Weed killer reaches the plant through this piece, which hangs below a small moving platform on a robot arm. At the top it screws into an M8 thread through the platform's 16 mm thickness, and a dosing valve standing on the platform screws into it with an M5 stud 5 mm long. At the bottom it carries a nozzle, whose M8 thread it enters by 8 mm; nozzle and spray tip together end 26 mm below the piece. The tip should be about 100 mm under the platform, to dip between leaves, and may be knocked sideways with 20 N. The liquid is at 3 bar. Each robot has two, so 24 a year.

A straight tube does it all: it is pipe, stem and fastener in one. Type 304 stainless resists the liquid and needs no coat.

The tube is 8 mm outside with a 2 mm wall, so both M8 threads are cut straight on it. The weakest place is the thread root just under the platform, 6.47 mm thick with a 4 mm bore. A knock of 20 N at 99 mm stresses it to 1,980/22.7 = 87 MPa, less than half of what 304 bears.

The length is 89 mm: 16 in the platform and 73 below it, which puts the tip 99 mm down. The upper end is opened for the valve's M5 thread, 7 mm deep, so the 5 mm stud can't bottom. That leaves little wall, but the platform's thread surrounds it there.

CAD program (CadQuery, mm):

```python
"""Lance."""

import cadquery as cq

LANCE_D = 8
LANCE_WALL = 2
LANCE_L = 89
VALVE_PORT = 7  # depth of the M5 thread in a lance's upper end

result = (
    cq.Workplane("XY")
    .circle(LANCE_D / 2)
    .circle(LANCE_D / 2 - LANCE_WALL)
    .extrude(LANCE_L)
    .faces(">Z")
    .workplane(origin=(0, 0, LANCE_L))
    .hole(5, VALVE_PORT)
)
```
